This is the right front post of a 1,800 mm four-door locker. It carries the doors and closes the gap beside them.

Datum: outer front corner at the floor.

- Eight hinge plates bear on a face 22 mm inboard. Each has two 3.5 mm holes, 9.5 mm behind the front and 21 mm above and below its centre. Centres: 113.5, 399.5, 542.5, 828.5, 971.5, 1,257.5, 1,400.5 and 1,686.5 mm up.
- Cross rails meet the same face at top and bottom.
- Doors are flush with the front and 19 mm deep. Shelf fronts start 23.1 mm back; door flanges start 39 mm inboard.
- The side panel lies 1.3 mm inboard. Its fixing holes are 38 mm back, at 10, 38, 471, 614, 900, 1,186, 1,329 and 1,786.7 mm; joining bolts need 6 mm holes at 328 and 1,472 mm.
- A hinge pulls with up to 210 N.
- No blade may pass straight in beside a shut door. Arms brush the inner edge.
- 4,000 a year.

This post needs the same faces along its whole height, so one constant section serves: 0.9 mm DC01 steel, punched as coil, roll formed, and powder coated once the rails are welded on.

The face is 22 mm wide, which puts the inner leg where the hinge plates bear. That leg runs back behind the 19 mm doors, then turns 15 mm into the opening and blocks a blade. The turned edge ends 37 mm inboard, 2 mm clear of the door flanges. It is hemmed back 7 mm because arms brush it. The hem occupies 20 to 22.7 mm behind the front, 0.4 mm short of the shelves.

The outer leg is 50 mm deep, so it laps the side panel well past the holes at 38 mm. Those holes are 3.8 mm, to allow for folding scatter; the sixteen hinge holes are 3.5 mm.

With the door square to the front, 210 N shared by two 3.2 mm rivets gives 105 / (3.2 x 0.9) = 36 MPa of bearing.

The model, in CadQuery:

```python
"""Hinge upright."""

import cadquery as cq

HEIGHT = 1800
FRAME_T = 0.9
BEND_R = 1  # inside every fold but the hem
RIVET_HOLE, FLOAT_HOLE = 3.5, 3.8  # under a rivet's blind end; in the sheets over it, for folding scatter
FIT = 0.4
JOIN_HOLE = 6
UPRIGHT_W, UPRIGHT_D = 22, 50
REBATE, LIP = 20, 15  # depth and width of the door stop
HEM_L, HEM_T = 7, 3 * FRAME_T  # the stop's edge is hemmed, as arms brush past it
RAIL_INSET = 2
DOORS = 4
PITCH = 429
DOOR_ZS = [HEIGHT / 2 + ((DOORS - 1) / 2 - i) * PITCH for i in range(DOORS)]
BODY_H = HEIGHT - RAIL_INSET - FRAME_T - FIT
TRAY_H = 20
FOOT_Z, FLOOR_Z, TOP_Z = 10, 38, BODY_H - TRAY_H / 2  # rivet lines
SHELF_ZS = [z - PITCH / 2 for z in DOOR_ZS[:-1]]
TRAY_ZS = [TOP_Z, *SHELF_ZS, FLOOR_Z]
SEAM_ZS = [FOOT_Z, SHELF_ZS[0] - PITCH / 3, SHELF_ZS[-1] + PITCH / 3]
JOIN_ZS = [SHELF_ZS[0] + PITCH / 3, SHELF_ZS[-1] - PITCH / 3]  # inside the top and bottom compartments
FRONT_Y = 38
HINGE_Z = 143
LEAF_RIVET_Y = 9.5
LEAF_RIVET_Z = 21
HINGE_ZS = [z + s * HINGE_Z for z in DOOR_ZS for s in (1, -1)]
LEAF_RIVET_ZS = [z + s * LEAF_RIVET_Z for z in HINGE_ZS for s in (1, -1)]

outer_r = BEND_R + FRAME_T
lip_y = REBATE + HEM_T  # back face of the door stop
hem_x = UPRIGHT_W + LIP - HEM_T / 2  # where the hem starts to turn

# Folded section
upright = (
    cq.Workplane("XY")
    .moveTo(0, UPRIGHT_D)
    .lineTo(0, outer_r)
    .tangentArcPoint((-outer_r, 0), relative=False)
    .lineTo(-UPRIGHT_W + outer_r, 0)
    .tangentArcPoint((-UPRIGHT_W, outer_r), relative=False)
    .lineTo(-UPRIGHT_W, lip_y - outer_r)
    .tangentArcPoint((-UPRIGHT_W - BEND_R, lip_y - FRAME_T), relative=False)
    .lineTo(-hem_x, lip_y - FRAME_T)
    .tangentArcPoint((-hem_x, REBATE + FRAME_T), relative=False)
    .lineTo(-hem_x + HEM_L, REBATE + FRAME_T)
    .lineTo(-hem_x + HEM_L, REBATE)
    .lineTo(-hem_x, REBATE)
    .tangentArcPoint((-hem_x, lip_y), relative=False)
    .lineTo(-UPRIGHT_W - BEND_R, lip_y)
    .tangentArcPoint((-UPRIGHT_W + FRAME_T, lip_y - outer_r), relative=False)
    .lineTo(-UPRIGHT_W + FRAME_T, outer_r)
    .tangentArcPoint((-UPRIGHT_W + outer_r, FRAME_T), relative=False)
    .lineTo(-outer_r, FRAME_T)
    .tangentArcPoint((-FRAME_T, outer_r), relative=False)
    .lineTo(-FRAME_T, UPRIGHT_D)
    .close()
    .extrude(HEIGHT)
)

# Rivet and joining holes down the flange that laps a side
seam_holes = (
    cq.Workplane("YZ")
    .pushPoints([(FRONT_Y, z) for z in TRAY_ZS + SEAM_ZS])
    .circle(FLOAT_HOLE / 2)
    .extrude(FRAME_T, both=True)
)
join_holes = (
    cq.Workplane("YZ")
    .pushPoints([(FRONT_Y, z) for z in JOIN_ZS])
    .circle(JOIN_HOLE / 2)
    .extrude(FRAME_T, both=True)
)

# Rivet holes for the hinge leaves
leaf_holes = (
    cq.Workplane("YZ", origin=(-UPRIGHT_W, 0, 0))
    .pushPoints([(LEAF_RIVET_Y, z) for z in LEAF_RIVET_ZS])
    .circle(RIVET_HOLE / 2)
    .extrude(FRAME_T)
)

result = upright.cut(seam_holes).cut(join_holes).cut(leaf_holes)
```
